Under a sliding table, this bracket stops a rotary union from turning with its shaft and carries the moving end of a drag chain; 40 are needed a year, in a dry space. With zero on the shaft's axis at the underside of a motor plate, x to the right and y to the rear, the plate has M6 threads at x 110, y −10 and 40; the Ø45 union stands on a face 70 mm below, held from beneath by M5 screws at x ±16, and an encoder hangs 14 mm down within 46 mm of the axis and must stay reachable. From below, two chain feet are screwed on with M5 at x 24.7 and 119.3, y 39 and 61, and a hose clamp with M5 at x 72, y 0, on a face 73 mm under the plate, together pulling with up to 30 N. All this slides to front and rear in a trough, whose walls stand at x ±140; at the front end of the travel, a window in each wall, 180 mm wide and 260 mm high, lies beside the bracket.

All loads are small, but the faces lie at two heights, so a bent strip does it. I laser-cut 3 mm galvanised sheet and bend it twice into a C that is 105 mm wide and 73 mm high. It needs no paint.

The upright stands on the right, at x 132 to 135, 5 mm clear of the trough's wall, and the C is open to the left, so encoder and union can be reached through the left window. The upper flange runs back to x 98 and takes the two M6 screws. The lower shelf reaches x −28, just past the union.

With 30 N at the chain's middle, x 72, the lever to the upright is about 62 mm. That is 1.9 N m, or about 12 MPa in the shelf.

The union's holes are Ø6 for M5 screws, so its body finds the shaft's axis before it is tightened. The sheet is too thin for good M5 threads, so chain feet and clamp get clinch nuts in Ø6.4 holes.

CAD program (build123d, mm):

```python
"""Union bracket. x and y are as in the brief; z = 0 is the lower shelf's underside, 73 under the motor plate."""

from build123d import *

UP, DOWN, RIGHT, LEFT, BACK, FRONT = (0, 0, 1), (0, 0, -1), (1, 0, 0), (-1, 0, 0), (0, 1, 0), (0, -1, 0)
CUT = Mode.SUBTRACT


def pm(half, about=0):
    return about - half, about + half


def grid(xs, ys, zs):
    """Every point with one of these x, y and z; each is a number or several."""
    xs, ys, zs = (v if isinstance(v, (tuple, list)) else (v,) for v in (xs, ys, zs))
    return [(x, y, z) for x in xs for y in ys for z in zs]


def level(points, z):
    return [(p[0], p[1], z) for p in points]


CLEAR = {3: 3.4, 4: 4.5, 5: 5.5, 6: 6.6, 8: 9, 10: 11, 12: 13.5, 16: 17.5}
CLINCH_HOLE = {3: 4.2, 4: 5.4, 5: 6.4}  # self-clinching nuts, behind a sheet
SHEET, BEND = 2, 2
BED_TOP = 735
TROUGH_FLOOR = 375
COLUMN_HALF = 245
COLUMN_FACE = 900
RAIL_25 = dict(w=23, h=22, waist=16.6, pitch=60, holes=10, length=600, screw=6, sink=9, top=36, gap=5.5, wide=70, body=47, flange=14, long=84, block=58, along=45, across=57, thread=8)
RAIL_35 = dict(w=34, h=29, waist=25, pitch=80, holes=7, length=520, screw=8, sink=12, top=48, gap=7.5, wide=100, body=68, flange=18, long=112.4, block=80, along=62, across=82, thread=10)
CHAIN_W = 73
CHAIN_LINK = 35
CHAIN_R = 75
CHAIN_H, TABLE_CHAIN_RUNS, FEED_CHAIN_RUNS = 2 * CHAIN_R + CHAIN_LINK, (165, 195), (138, 138)
CHAIN_END_L, CHAIN_END_SCREWS = 40, grid(pm(11), 10.5, SHEET)
TABLE_Y = 500
CHUCK_TOP = 1020
SADDLE_Z = BED_TOP + RAIL_25["top"]
SADDLE_T = 35
TILT_H = 30
WORK_FLANGE_Z = SADDLE_Z + SADDLE_T + TILT_H
WORK_BODY_L = 150
TORQUE_MOTOR = dict(stator=140, stator_h=40, bore=102, rotor=100, rotor_h=40, lead=10)  # frameless; its rotor is bolted to the work shaft
MOTOR_PLATE_T = 10
CAN_H = TORQUE_MOTOR["stator_h"] + 2
MOTOR_PLATE_Z = WORK_FLANGE_Z - WORK_BODY_L - CAN_H - MOTOR_PLATE_T
UNION_SHELF, UNION_BRACKET_T = TROUGH_FLOOR + CHAIN_H + 1, 3
UNION_SCREWS = grid(pm(16), 0, 0)
UNION_BRACKET_SCREWS = grid(110, (-10, 40), 0)
UNION_BRACKET_X = 135
TABLE_CHAIN_X = 72
HEAD_RISE = 60
HEAD_Z = CHUCK_TOP + HEAD_RISE
LIFT_HALF = 185
LIFT_BACK = COLUMN_FACE - RAIL_35["top"]
H_CHAIN = 545
FEED_CHAIN_X = -294
ANGLE_T = 6
ANGLE_RISE = 50
HOSE_ARM_AT = (FEED_CHAIN_X + LIFT_HALF, -ANGLE_T, 85)
HOSE_ARM_H = 95
HOSE_ARM_L = 110
ANGLE_CLAMPS, HOSE_ARM_CLAMP = [(FEED_CHAIN_X + COLUMN_HALF, 0, 0), (FEED_CHAIN_X + LIFT_HALF, 0, 106)], (0, 15 - HOSE_ARM_L, HOSE_ARM_H)


def against(way):
    return tuple(-v for v in way)


def facing(point, way, x=None):
    """A place with its z along way; on an upright wall its y points up."""
    return Location(Plane(point, x_dir=x or (RIGHT if way[2] else Vector(UP).cross(Vector(way))), z_dir=way))


def rounds(points, way, d, length, mode=Mode.ADD):
    with Locations(*[facing(p, way) for p in points]):
        Cylinder(d / 2, length, align=(Align.CENTER, Align.CENTER, Align.MIN), mode=mode)


def folded(plane, corners, start, end, t=SHEET, r=BEND):
    """A strip bent along the corners of one of its faces; the metal lies to the left of that line."""
    face = [Vector(p) for p in corners]
    ways = [(b - a).normalized() for a, b in zip(face, face[1:])]
    lefts = [Vector(-w.Y, w.X) for w in ways]
    back = [p + (a + b) * (t / (1 + a.dot(b))) for p, a, b in zip(face, lefts[:1] + lefts, lefts + lefts[-1:])]
    with BuildPart() as strip:
        with BuildSketch(plane.offset(start)) as section:
            Polygon(*face, *back[::-1], align=None)
            for k in range(1, len(face) - 1):
                outer, inner = (face[k], back[k]) if ways[k - 1].cross(ways[k]).Z > 0 else (back[k], face[k])
                fillet(section.vertices().sort_by_distance(inner)[0], r)
                fillet(section.vertices().sort_by_distance(outer)[0], r + t)
        extrude(amount=end - start, dir=plane.z_dir)
    add(strip.part)


def drill(points, way, d, depth):
    rounds(points, way, d, depth, CUT)


def spots(places, points):
    """Points given on placed pieces, in the frame that these are placed in."""
    return [tuple((place * Pos(p)).position) for place in places for p in points]


SIDES = ((1, RIGHT), (-1, LEFT))
CHAIN_ANGLES = [Pos(-LIFT_HALF, LIFT_BACK, HEAD_Z + H_CHAIN), Pos(-COLUMN_HALF, LIFT_BACK + 1 + CHAIN_H, HEAD_Z + H_CHAIN + ANGLE_RISE) * Rot(180, 0, 0)]
FEED_CHAIN = facing((FEED_CHAIN_X, LIFT_BACK + 1 + CHAIN_H, HEAD_Z + H_CHAIN + 20), FRONT, DOWN)
TABLE_CHAIN = facing((TABLE_CHAIN_X, 560, TROUGH_FLOOR), UP, BACK)
TABLE_CHAIN_ENDS, FEED_CHAIN_ENDS = ([chain * facing((lower - upper + CHAIN_END_L / 2, s * (CHAIN_W / 2 + 0.3), CHAIN_H + 1), DOWN, against(way)) for s, way in SIDES]
                                     for chain, (lower, upper) in ((TABLE_CHAIN, TABLE_CHAIN_RUNS), (FEED_CHAIN, FEED_CHAIN_RUNS)))
HOSE_ARM = CHAIN_ANGLES[0] * Pos(HOSE_ARM_AT)
CLAMPS = {"feed chain, fixed": CHAIN_ANGLES[1] * facing(ANGLE_CLAMPS[0], BACK, UP), "feed chain, moving": CHAIN_ANGLES[0] * facing(ANGLE_CLAMPS[1], BACK, UP),
          "feed hose arm": HOSE_ARM * facing(HOSE_ARM_CLAMP, UP, FRONT),
          "table chain, fixed": facing((TABLE_CHAIN_X, 540, TROUGH_FLOOR), UP, FRONT), "table chain, moving": facing((TABLE_CHAIN_X, TABLE_Y, UNION_SHELF), DOWN, BACK)}

high = MOTOR_PLATE_Z - UNION_SHELF
with BuildPart() as bracket:
    folded(Plane.XZ, [(-28, 0), (UNION_BRACKET_X, 0), (UNION_BRACKET_X, high), (98, high)], -75, 30, UNION_BRACKET_T, 4)
    drill(UNION_SCREWS, UP, 6, UNION_BRACKET_T)  # wide, so that the union finds the shaft's axis
    with Locations((0, -TABLE_Y, 0)):
        drill(level(spots(TABLE_CHAIN_ENDS, CHAIN_END_SCREWS) + [tuple(CLAMPS["table chain, moving"].position)], 0), UP, CLINCH_HOLE[5], UNION_BRACKET_T)
    drill(level(UNION_BRACKET_SCREWS, high), DOWN, CLEAR[6], UNION_BRACKET_T)

result = bracket.part
```
